Please design the leg that carries one end of a belt idler's axle and lets the idler spring back when a stone gets under the belt. Each robot has two, so 60 a year.

Take the idler's axis as the datum, with distances to the rear along the leg's centre line.
- At 0: an M10 screw clamps the leg to a 26 mm sleeve on the axle.
- From 100 to 110 mm: the tab of a 10 mm crossbar, 24 mm high. Two springs push it forward.
- At 205 mm: a fixed 30 mm round bar. The leg slides 9 mm to the rear on it, and must stop at both ends.

The springs give 2 kN together at rest and 4 kN at full travel, shared by both legs.

Between sleeve and side plate there are 9 mm, and the leg must slide there. The screw's head, 16 mm across and 10 mm high, runs in a 17 mm wide slot along the side plate. Stay within 45 mm of the centre line. Silt gets everywhere.

Everything this leg does lies in one plane, so it is a laser-cut plate. At 8 mm thick, it keeps 1 mm of play to the side plate.

The slot for the bar is 39 mm long and 30.6 mm high. Its rear end rests on the bar and holds the springs' preload. Its front end stops the leg after 9 mm. No separate stop is needed.

The crossbar's tab sits in a 10.4 × 24.3 mm hole, and the springs keep it there without a weld. The axle's hole is 10.5 mm.

The plate is 50 mm high with round ends. Two windows, 24 mm high, let silt fall out. Beside them 2 × 13 × 8 mm of steel remain, and 2 kN per leg gives about 10 MPa. S235 is plenty. Paint keeps rust off.

The model, in CadQuery:

```python
"""Fork leg. Its slot slides on the bar: the rear end holds the springs' preload, and the front end stops the recoil.

x runs to the rear and y up; the idler's axis is at x = 555, y = 126.
"""

import cadquery as cq

WHEEL_R, CARCASS_T, LUG_H = 97, 14, 15
AXLE_Z = WHEEL_R + CARCASS_T + LUG_H
IDLER_Y = 555
SLEEVE_D = 26
FORK_Y = 760
FORK_T = 8
FORK_H = 50
FORK_BAR_D = 30
FORK_WINDOW_H, FORK_WEB = 24, 14  # silt falls out through the legs
YOKE_T = 10
YOKE_TAB = 24
SCRAPER_GAP = 3
RECOIL = 9
YOKE_Y = IDLER_Y + WHEEL_R + SCRAPER_GAP
CLEARANCE = {2: 2.2, 3: 3.4, 4: 4.5, 5: 5.5, 6: 6.6, 8: 9, 10: 11, 12: 13.5, 16: 17}

leg = (
    cq.Workplane("XY")
    .moveTo((IDLER_Y + FORK_Y) / 2, AXLE_Z)
    .slot2D(FORK_Y - IDLER_Y + FORK_H, FORK_H)
    .moveTo(IDLER_Y, AXLE_Z)
    .circle(CLEARANCE[10] / 2 - 0.25)
    .moveTo(YOKE_Y + YOKE_T / 2 + 0.2, AXLE_Z)
    .rect(YOKE_T + 0.4, YOKE_TAB + 0.3)
    .moveTo(FORK_Y - RECOIL / 2, AXLE_Z)
    .slot2D(FORK_BAR_D + RECOIL, FORK_BAR_D + 0.6)
)
for front, rear in ((IDLER_Y + SLEEVE_D / 2, YOKE_Y), (YOKE_Y + YOKE_T, FORK_Y - RECOIL - FORK_BAR_D / 2)):
    leg = leg.moveTo((front + rear) / 2, AXLE_Z).slot2D(rear - front - 2 * FORK_WEB, FORK_WINDOW_H)

result = leg.extrude(FORK_T)
```
